A wrist motor drives a belt that runs far ahead of its short shaft. This part gives the long pulley a second support. 600 a year are needed.

From the motor's flange face, forward:
- Motor: 72 mm square; 60 mm pilot, 3 mm high; four M5 screws on a 75 mm circle
- Robot's wall: face at 6 mm, with a 61 mm opening
- The motor slides 1.5 mm each way to tighten the belt, while its screws stay where they are
- Pulley: 25 mm journal for a 25 × 37 × 7 mm bearing at 70–77 mm; belt middle at 86.5 mm
- A set screw in the pulley, at 24 mm, is tightened from the side once the parts are together
- Belt pull: up to 250 N
- Dry and enclosed

From the motor's own bearing the belt would overhang by about 100 mm. With a bearing at 70–77 mm, the overhang is 13 mm.

Pilot recess and bearing seat must share one axis, so I turn the bracket from 6061-T6 and then mill its flange to the motor's 72 mm square. The flange is 6 mm thick and fills the space between motor and wall. A 60 mm recess centres it on the motor's pilot.

Bracket and motor slide together. The four screw holes are therefore 8.5 mm, which is 5.5 mm plus the 3 mm of travel. The neck through the wall is 57 mm, with 2 mm of room each way.

Beyond it a 45 mm tube with 6 mm of wall reaches to the bearing. At 250 N of belt pull it sees about 3 MPa, so it is there for stiffness. A 9 mm hole in its side lets a key reach the set screw.

The model, in CadQuery:

```python
"""A4 motor bracket."""

import cadquery as cq

LEAD_IN = 0.5
TIGHT = 0.01
CLEAR = {3: 3.4, 4: 4.5, 5: 5.5, 6: 6.6, 8: 9, 10: 11, 12: 14}
BEARINGS = {6805: dict(d=37, width=7)}  # ISO 15
WRIST_MOTOR = dict(side=72, pilot=60, pcd=75, screw=5)
MOTOR_X = -111
BRACKET_T = 6
TAKE_UP = 1.5
A5_PULLEY_X = -56
SHAFT_PULLEY = 24
PULLEY_GAP = 1.5
A4_PULLEY_X = A5_PULLEY_X + SHAFT_PULLEY + PULLEY_GAP
BELT_X = {"A4": A4_PULLEY_X + 6, "A5": A5_PULLEY_X + 6}


def chamfered(steps, size=LEAD_IN):
    """A stepped profile with a lead-in at both ends; a negative size for a bore."""
    (d0, z0), (d1, z1) = steps[0], steps[-1]
    return [(d0 - 2 * size, z0), (d0, z0 + abs(size)), *steps[1:-1], (d1, z1 - abs(size)), (d1 - 2 * size, z1)]


def stepped(start, *steps):
    """Corners from a start z and steps (diameter, end z)."""
    return [p for z0, (d, z1) in zip([start, *(z for _, z in steps)], steps) for p in ((d, z0), (d, z1))]


HUB_SCREW, OUTBOARD = 24, {axis: x - MOTOR_X - 16.5 for axis, x in BELT_X.items()}  # a motor pulley's set screw and its bearing, from the motor's flange


def motor_bracket(axis):
    """It carries a bearing close behind the motor's pulley, which takes the belt's pull off the motor's shaft."""
    b = BEARINGS[6805]
    end = OUTBOARD[axis] + b["width"]
    side, pilot = WRIST_MOTOR["side"], WRIST_MOTOR["pilot"]
    outside = chamfered(stepped(0, (94, BRACKET_T), (pilot - 2 * TAKE_UP, 18), (45, end)))
    inside = chamfered(stepped(0, (pilot, 3.5), (b["d"] - 4, OUTBOARD[axis]), (b["d"] - TIGHT, end)), -LEAD_IN)
    blank = (
        cq.Workplane("XZ")
        .polyline([(d / 2, z) for d, z in outside + inside[::-1]])
        .close()
        .revolve(360, (0, 0), (0, 1))
    )

    # the flange's sides, flush with the motor
    sides = cq.Workplane("XY").box(side, side, end, centered=(True, True, False))

    # screw holes
    screw_holes = (
        cq.Workplane("XY")
        .polarArray(WRIST_MOTOR["pcd"] / 2, 45, 360, 4)
        .circle((CLEAR[WRIST_MOTOR["screw"]] + 2 * TAKE_UP) / 2)
        .extrude(BRACKET_T + 0.5)
    )

    # way to the set screw, through the wall on the +y side
    port = cq.Workplane("XZ", origin=(0, 0, HUB_SCREW)).circle(9 / 2).extrude(-25)

    return blank.intersect(sides).cut(screw_holes).cut(port)


axis = "A4"

result = motor_bracket(axis)
```
